Inner half of the swinging gearbox that carries a robot vacuum's right drive wheel. x runs outward from the robot's middle; places are (y rearward, z up from the floor).

- Swings 27° on a fixed 4 mm pin at (-44, 29); raised, it rests under a ceiling at z 56 above the axle; dropped, against a stop whose front is at y -22.8, z 63.5 to 70, x 129.8 to 131.7.
- Holds a 6 mm axle at (12, 35). The wheel's hub ends at x 119.3, the gear's hub starts at 131.3, and 20 N acts at x 120.
- Carries a motor inboard of x 129.5 at (-38, 49): 10 mm boss, two M2.5 threads 16 apart, on a line 60° to y.
- Holds 2 mm gear pins at (-24.6, 41.3) and (-6.8, 34.8); the gears start at x 132.
- Meets its cover at x 134; three 2 x 10 thread-forming screws, at (-29, 24.8), (-11.5, 53.4) and (3.5, 18.9), clamp the cover at x 139.6.
- Takes a spring's hook at (-44, 66.5), x 138.2: 12 N rearward.
- Near full drop, presses a switch lever whose free tip stands at (-27.1, 67.2), x 125.9.
- 50,000 a year.

The case has to hold bearings, motor and pins in line, so I make it one ABS moulding with a 1.8 mm floor and 1.6 mm walls.

The wheel's load acts at x 120. A boss therefore reaches inboard to 119.3 and holds two 6 x 13 x 5 bearings, 2 mm apart with a shoulder between them. The nearer one is centred at 121.8, only 1.8 mm from the load. Each seat grips its ring by 0.09 mm.

The motor's screw heads are sunk slightly and bear on 1.5 mm of wall. The pins are pressed into short bosses.

The spring hooks over a 4.2 mm peg. 12 N at 4.2 mm from its root gives 50 N mm, about 7 MPa, low enough for a load that never goes away. A nose 1 mm high keeps the hook from walking off; the mould's cavity reaches under it, so it needs no slide. A drafted finger on the same upright presses the switch.

The part in build123d (millimetres):

```python
"""Right arm case. Its x and y are the brief's y and z; its own z is the brief's x, and runs outward."""

import math
from build123d import *

SIDES = (-1, 1)
THIN = 1.6
DRAFT, DEEP_DRAFT, SHUT_OFF = 1, 0.6, 3  # degrees
SMALL_SCREW = 2
SMALL_PILOT = 0.8 * SMALL_SCREW
SMALL_BOSS = 4.6
SHIFT = 0.35
ADDENDUM = 0.85
WHEEL_STAGES = [(0.5, 12, 50), (0.6, 13, 50), (0.8, 11, 36)]
MOTOR_385 = (27.7, 37.8, 5.5, 5, 2.3, 12, 10, 2, 8, 2.5)
MOTOR_WALL = 1.5  # under the heads of the motors' screws, which have a locking patch
WHEEL_D = 70
AXLE = (12, WHEEL_D / 2)
PIVOT = (-44, 29)
PIVOT_D = 4
WHEEL_MOTOR, WHEEL_TRAIN = (-38, 49), -30
ARM_X = (129.5, 146)
ARM_SEAM = 134
ARM_SCREWS, ARM_JOINT = [(-29, 24.8), (-11.5, 53.4), (3.5, 18.9)], 139.6
GEAR_PLANES, GEAR_PIN = (132, 137, 137.5, 143), 2
BEARING_X = (119.3, 126.3)
FINGER_R = 42.3
FINGER_D = 4
SPRING_R = 37.5
SPRING_X = 138.2
HOOK_PEG = 4.2
PEG_HEAD, PEG_NOSE, PEG_FLAT = (SPRING_X + 3.6, SPRING_X + 5), (1, 2.4), 0.15  # the nose's underside and the peg's end; the nose's height and width; the flat under it
ARM_STOP = 56


def tan(degrees):
    return math.tan(math.radians(degrees))


def polar(r, degrees, about=(0, 0)):
    return about[0] + r * math.cos(math.radians(degrees)), about[1] + r * math.sin(math.radians(degrees))


def bearing_to(a, b):
    return math.degrees(math.atan2(b[1] - a[1], b[0] - a[0]))


def upward(face):
    return face if face.normal_at().Z > 0 else -face


def circle(d, x=0, y=0):
    return Face(Wire.make_circle(d / 2, Plane((x, y, 0))))


def circles(d, places):
    return [circle(d, *p[:2]) for p in places]


def polygon(*corners):
    """Corners are (x, y) or (x, y, radius)."""
    ends, edges = [], []
    for before, here, after in zip(corners[-1:] + corners[:-1], corners, corners[1:] + corners[:1]):
        p, r = Vector(*here[:2]), here[2] if len(here) > 2 else 0
        a, b = (Vector(*before[:2]) - p).normalized(), (Vector(*after[:2]) - p).normalized()
        half = math.radians(a.get_angle(b)) / 2
        ends.append((p + a * (r / math.tan(half)), p + (a + b).normalized() * (r / math.sin(half) - r), p + b * (r / math.tan(half))) if r else (p,))
    for here, after in zip(ends, ends[1:] + ends[:1]):
        edges += [Edge.make_three_point_arc(*here)] if len(here) > 1 else []
        edges += [Edge.make_line(here[-1], after[0])] if (here[-1] - after[0]).length > 1e-6 else []
    return upward(Face(Wire(edges)))


def rect(x0, x1, y0, y1, r=0):
    return polygon((x0, y0, r), (x1, y0, r), (x1, y1, r), (x0, y1, r))


def oblong(size, x=0, y=0, r=0, grow=0):
    return rect(x - size[0] / 2 - grow, x + size[0] / 2 + grow, y - size[1] / 2 - grow, y + size[1] / 2 + grow, r)


def hull(*rings, inset=0):
    """The outline that a band takes round circles (x, y, radius)."""
    rings = [(x, y, r - inset) for x, y, r in rings]
    touched = [max(rings, key=lambda c: Vector(*c[:2]).dot(Vector(*polar(1, a))) + c[2]) for a in range(0, 360, 3)]
    touched = [c for c, last in zip(touched, touched[-1:] + touched[:-1]) if c != last]
    ways = [bearing_to(a, b) - math.degrees(math.acos((a[2] - b[2]) / math.dist(a[:2], b[:2]))) for a, b in zip(touched, touched[1:] + touched[:1])]
    edges = []
    for ring, after, come, go in zip(touched, touched[1:] + touched[:1], ways[-1:] + ways[:-1], ways):
        edges.append(Edge.make_three_point_arc(*[polar(ring[2], come + (go - come) % 360 * k / 2, ring) for k in range(3)]))
        edges.append(Edge.make_line(polar(ring[2], go, ring), polar(after[2], go, after)))
    return upward(Face(Wire(edges)))


def prism(face, z0, z1, draft=0):
    """The outline lies at z0 and narrows toward z1 by the draft."""
    solid = Solid.extrude(Pos(0, 0, z0) * face, (0, 0, z1 - z0))
    sides = [f for f in solid.faces() if abs(f.normal_at().Z) < 0.5]
    return solid.draft(sides, Plane((0, 0, z0), z_dir=(0, 0, z1 - z0)), draft) if draft else solid


def turned(*profile, x=0, y=0):
    """A profile in (r, z) turned about z."""
    return Pos(x, y) * Solid.revolve(Plane.XZ * polygon(*profile), 360, Axis.Z)


def pad(outlines, z0, z1, draft=DRAFT, mode=Mode.ADD):
    """Extrudes outlines from z0 to z1 into the piece being built; walls to 3 mm take no draft."""
    faces = [f for o in (outlines if isinstance(outlines, list) else [outlines]) for f in o.faces()]
    add([prism(f, z0, z1, draft if abs(z1 - z0) > 3 else 0) for f in faces], mode=mode)


def pocket(outlines, z0, z1, draft=DRAFT):
    pad(outlines, z0, z1, draft, Mode.SUBTRACT)


def bore(d, places, z0, z1, lead=0):
    """Parallel holes from z0 to z1, with a lead-in chamfer at z0."""
    mouth = [(d / 2 + lead, z0), (d / 2, z0 + math.copysign(lead, z1 - z0))] if lead else [(d / 2, z0)]
    add([turned((0, z0), *mouth, (d / 2, z1), (0, z1), x=p[0], y=p[1]) for p in places], mode=Mode.SUBTRACT)


def pilot(d, places, z0, z1):
    """Deep holes for thread-forming screws, drafted about their size."""
    pocket(circles(d + abs(z1 - z0) * tan(DEEP_DRAFT), places), z0, z1, DEEP_DRAFT)


def bearing_seat(d, place, z0, z1):
    """A seat that grips by 0.09 on a parallel land, behind a lead-in and a drafted mouth; the ring stops against a shoulder at z1."""
    r, way = d / 2 - 0.045, math.copysign(1, z1 - z0)
    cut(turned((0, z0), (r + 0.4, z0), (r + 0.12, z0 + 0.3 * way), (r, z1 - 2.7 * way), (r, z1), (0, z1), x=place[0], y=place[1]))


def cut(*solids):
    add(list(solids), mode=Mode.SUBTRACT)


def centres(stage):
    return stage[0] * (stage[1] + stage[2]) / 2


def tip_radius(stage):
    return stage[0] * (stage[2] / 2 + ADDENDUM - SHIFT)


def between(a, to_a, b, to_b):
    """The lower of the two places at these distances from a and b."""
    d = math.dist(a, b)
    return polar(to_a, bearing_to(a, b) - math.degrees(math.acos((to_a**2 + d**2 - to_b**2) / (2 * to_a * d))), a)


WHEEL_IDLER = polar(centres(WHEEL_STAGES[0]), WHEEL_TRAIN, WHEEL_MOTOR)
WHEEL_SHAFTS = [WHEEL_MOTOR, WHEEL_IDLER, between(WHEEL_IDLER, centres(WHEEL_STAGES[1]), AXLE, centres(WHEEL_STAGES[2])), AXLE]
WHEEL_MOTOR_SCREWS = [polar(s * MOTOR_385[8], WHEEL_TRAIN + 90, WHEEL_MOTOR) for s in SIDES]
FINGER, SPRING_PEG = polar(FINGER_R, 90, PIVOT), polar(SPRING_R, 90, PIVOT)


def arm_outline(by=0):
    rings = [(*PIVOT, 5.8), (*WHEEL_MOTOR, 12.6), (*ARM_SCREWS[2], 3.8), *[(*p, tip_radius(s) + 2.6) for p, s in zip(WHEEL_SHAFTS[1:], WHEEL_STAGES)]]
    return hull(*rings, inset=by)


def under_nose():
    """Where the mould reaches under the nose of the spring's peg; the face that the hook lies on falls toward the peg's root."""
    y, z, wide = SPRING_PEG[0] - HOOK_PEG / 2 + PEG_FLAT, SPRING_PEG[1], PEG_NOSE[1] + 0.6
    return prism(oblong((wide, wide), y, z), PEG_HEAD[0], ARM_X[0], -SHUT_OFF) & prism(rect(y - 5, y, z - 5, z + 5), PEG_HEAD[0], ARM_X[0], -DRAFT)


x0, inner, nose = ARM_X[0], ARM_X[0] + 1.8, HOOK_PEG / 2 + PEG_NOSE[0]
with BuildPart() as case:
    pad(arm_outline(), ARM_SEAM, x0)
    pad(rect(AXLE[0] - 4, AXLE[0] + 4, AXLE[1] + 16, ARM_STOP), ARM_SEAM, x0, DEEP_DRAFT)  # stops against the housing
    pad(hull((*FINGER, FINGER_D / 2), (PIVOT[0] + 1, WHEEL_MOTOR[1] + 8, 4.5)), ARM_SEAM, x0, DEEP_DRAFT)
    pad(circle(FINGER_D - 0.1, *FINGER), x0, x0 - 7.5, DEEP_DRAFT)  # presses the drop switch
    pad([circle(HOOK_PEG, *SPRING_PEG), oblong((nose, PEG_NOSE[1]), SPRING_PEG[0] - nose / 2, SPRING_PEG[1])], ARM_SEAM, PEG_HEAD[1])  # takes the spring's front hook
    cut(under_nose())
    pad(circle(17.6, *AXLE), x0, BEARING_X[0])
    pocket(arm_outline(THIN), ARM_SEAM, inner)
    pad(circles(SMALL_BOSS, ARM_SCREWS), inner, ARM_JOINT, DEEP_DRAFT)
    pad(circle(8.8, *PIVOT), inner, ARM_SEAM)
    pad(circles(5, WHEEL_SHAFTS[1:3]), inner, GEAR_PLANES[0] - 0.1)
    bearing_seat(13, AXLE, BEARING_X[0], BEARING_X[0] + 5)  # two 686 bearings
    bearing_seat(13, AXLE, inner, BEARING_X[1])
    pocket(circle(10.8, *AXLE), BEARING_X[0], inner)
    bore(MOTOR_385[6] + 0.1, [WHEEL_MOTOR], x0, inner)
    bore(2.8, WHEEL_MOTOR_SCREWS, x0, inner)
    bore(5.4, WHEEL_MOTOR_SCREWS, x0 + MOTOR_WALL, inner)
    pocket(circle(PIVOT_D + 0.3, *PIVOT), x0, ARM_SEAM)
    bore(GEAR_PIN - 0.03, WHEEL_SHAFTS[1:3], GEAR_PLANES[0], x0 + 0.9)  # the lid carries the other ends of the pins and shuts them in
    pilot(SMALL_PILOT, ARM_SCREWS, ARM_JOINT, x0 + 1)

result = case.part
```
